- Job: holds camera and lamp in front of the tilt servo in a pan-tilt head, and carries the head's cover.
- Datum: tilt axis, mid-plane y = 0; x forward, z up.
- Servo: 32 mm across its side faces, nose at x = 35.1, z within ±12.35. Pilot holes for 2 mm screws, as (x, z): left (8.3, 10.25), (29, ±10.25); right (8.3, 10.25), (32.75, ±10.25). Raised pads, plugs and 19.2 mm discs on its sides must stay free.
- Camera: M2 holes at 21 x 13 mm round the lens, which lies at z = 2.5. The board stands 1.6 mm off and reaches 8.5 mm above the lens. Its 16 mm ribbon returns between carrier and servo.
- Lamp: M10 tail, 7.5 mm long; flange 16.4 mm across, 1.3 mm thick.
- Cover: 35.6 mm inside, with M2.5 screws each side at (15.5, 17) and (35.5, 17).
- Load: 0.2 kg at x = 65; a 30 N sideways knock.
- 2,000 a year.

The servo's two side faces are the only firm seats, so the carrier is a U that grips them. It is 1.5 mm 5052-H32, laser cut, with both flanges folded back, then anodised. The flanges are 32.3 mm apart, so the servo slides in with 0.3 mm of play and six screws close it.

The front face lies at x = 47.5. Behind the sheet that leaves 10.9 mm to the servo's nose, enough for the lamp's tail and nut, with the ribbon passing behind them. The lamp's 10.2 mm hole is 16 mm above the lens. There the lamp's flange slips 0.7 mm behind the camera board's top edge, with 0.3 mm between them.

The flanges are cut away round the discs, pads and plugs. The left one carries both rows of front servo holes, though only the row at x = 29 is used. The right one has only its own row, at x = 32.75: holes at x = 29 would break 0.35 mm into the cut-out round the pad there and leave sharp points.

For the cover, four 4.2 mm holes take self-clinching M2.5 nuts, because 1.5 mm of aluminium holds few threads. They are drilled after bending. At 35.3 mm outside, the carrier fits the cover with 0.3 mm of play.

The part in CadQuery (millimetres):

```python
"""Camera carrier."""

import math

import cadquery as cq

SHEET = 1.5
BEND_R = 1.5
BEND_OUT = BEND_R + SHEET
CLEAR_M2 = 2.2
FORK_PLAY = 0.3  # each folded fork is this much wider than what slides into it
CLINCH_HOLE = 4.2  # for a self-clinching nut M2.5


def corners(x, y):
    return [(sx * x, sy * y) for sx, sy in ((1, 1), (-1, 1), (-1, -1), (1, -1))]


SERVO_FACE = 16
SERVO_HOLE_Y, SERVO_NEAR, SERVO_FAR_TOP, SERVO_FAR_BACK = 10.25, 8.3, 29, 32.75
LABEL_PAD_W = 14
WINDOW_END = 35.6
WINDOW_W = LABEL_PAD_W + 0.6
CARRIER_X = 47.5  # front face
CARRIER_IN = SERVO_FACE + FORK_PLAY / 2
CARRIER_FLAT = CARRIER_IN - BEND_R
CARRIER_LOW, CARRIER_HIGH = -13.6, 21.8  # the flanges' top edge under the hood
CARRIER_FACE = [(0, CARRIER_LOW + 0.6), (10, CARRIER_LOW + 0.6), (11, CARRIER_LOW), (CARRIER_FLAT, CARRIER_LOW), (CARRIER_FLAT, 22.5, 1), (9, 28, 2), (0, 28)]
CARRIER_EDGE = {1: 8.3, -1: 9.5}  # half the gap round the servo's pads, left and right
HOOD_SCREWS = [(15.5, 17), (35.5, 17)]
LENS_Z, LAMP_Z = 2.5, 18.5
CAMERA_HOLES = [(y, LENS_Z + z) for y, z in corners(10.5, 6.5)]
LAMP_HOLE = 10.2


def outline(points):
    """A face through corners (u, v), or (u, v, radius) where they are rounded."""
    face = cq.Sketch().polygon([p[:2] for p in [*points, points[0]]])
    for u, v, radius in (p for p in points if len(p) > 2):
        face = face.reset().vertices(cq.selectors.NearestToPointSelector((u, v, 0))).fillet(radius)
    return face.reset()


def mirrored(half, su, sv):
    """A run of corners that ends on a line of symmetry, and its image on the way back."""
    return half[:-1] + [(su * p[0], sv * p[1], *p[2:]) for p in half[-2::-1]]


def both_halves(half, su=1, sv=-1):
    return outline(mirrored(half, su, sv)[1:-1])


def bend(side):
    """The sheet's quarter-round bend between the front face and a flange."""
    x, y = CARRIER_X - BEND_OUT, side * CARRIER_FLAT
    k = math.sqrt(0.5)
    return (
        cq.Workplane("XY", origin=(0, 0, CARRIER_LOW))
        .moveTo(x + BEND_OUT, y)
        .threePointArc((x + k * BEND_OUT, y + side * k * BEND_OUT), (x, y + side * BEND_OUT))
        .lineTo(x, y + side * BEND_R)
        .threePointArc((x + k * BEND_R, y + side * k * BEND_R), (x + BEND_R, y))
        .close()
        .extrude(CARRIER_HIGH - CARRIER_LOW)
    )


def servo_holes(*along):
    return [(x, s * SERVO_HOLE_Y) for x in along for s in (1, -1)]


def carrier_front_face():
    return (
        both_halves(CARRIER_FACE, -1, 1)
        .push([(0, LAMP_Z)])
        .circle(LAMP_HOLE / 2, mode="s")
        .reset()
        .push(CAMERA_HOLES)
        .circle(CLEAR_M2 / 2, mode="s")
        .reset()
    )


def carrier_side_face(side):
    """A flange that lies on the servo's mounting face, notched round its pads, disc and sockets."""
    root, edge, slot = CARRIER_X - BEND_OUT, CARRIER_EDGE[side], WINDOW_W / 2
    face = outline([(root, CARRIER_HIGH), (12, CARRIER_HIGH, 2), (5.9, 13, 1.5), (5.9, 8.3, 1.8), (10.6, 8.3, 1.8), (10.6, 11.8, 1), (17.4, 11.8, 1), (17.4, edge, 1),
                    (30.3, edge, 0.4), (30.3, slot, 0.5), (WINDOW_END, slot, 0.6), (WINDOW_END, -slot, 0.6), (30.3, -slot, 0.5), (30.3, -edge, 0.4), (26.3, -edge, 1),
                    (26.3, CARRIER_LOW, 1.5), (36, CARRIER_LOW, 1), (38, -11.8, 0.8), (40, CARRIER_LOW, 1), (root, CARRIER_LOW)])
    far = (SERVO_FAR_TOP, SERVO_FAR_BACK) if side > 0 else (SERVO_FAR_BACK,)  # on the right, the other row would break into the cut-out
    return face.push([(SERVO_NEAR, SERVO_HOLE_Y), *servo_holes(*far)]).circle(CLEAR_M2 / 2, mode="s").reset()


carrier = cq.Workplane("YZ", origin=(CARRIER_X - SHEET, 0, 0)).placeSketch(carrier_front_face()).extrude(SHEET)
for side in (1, -1):
    flange = cq.Workplane("XZ", origin=(0, side * CARRIER_IN, 0)).placeSketch(carrier_side_face(side)).extrude(-side * SHEET)
    carrier = carrier.union(bend(side)).union(flange)

hood_holes = cq.Workplane("XZ").pushPoints(HOOD_SCREWS).circle(CLINCH_HOLE / 2).extrude(2 * SERVO_FACE, both=True)

result = carrier.cut(hood_holes)
```
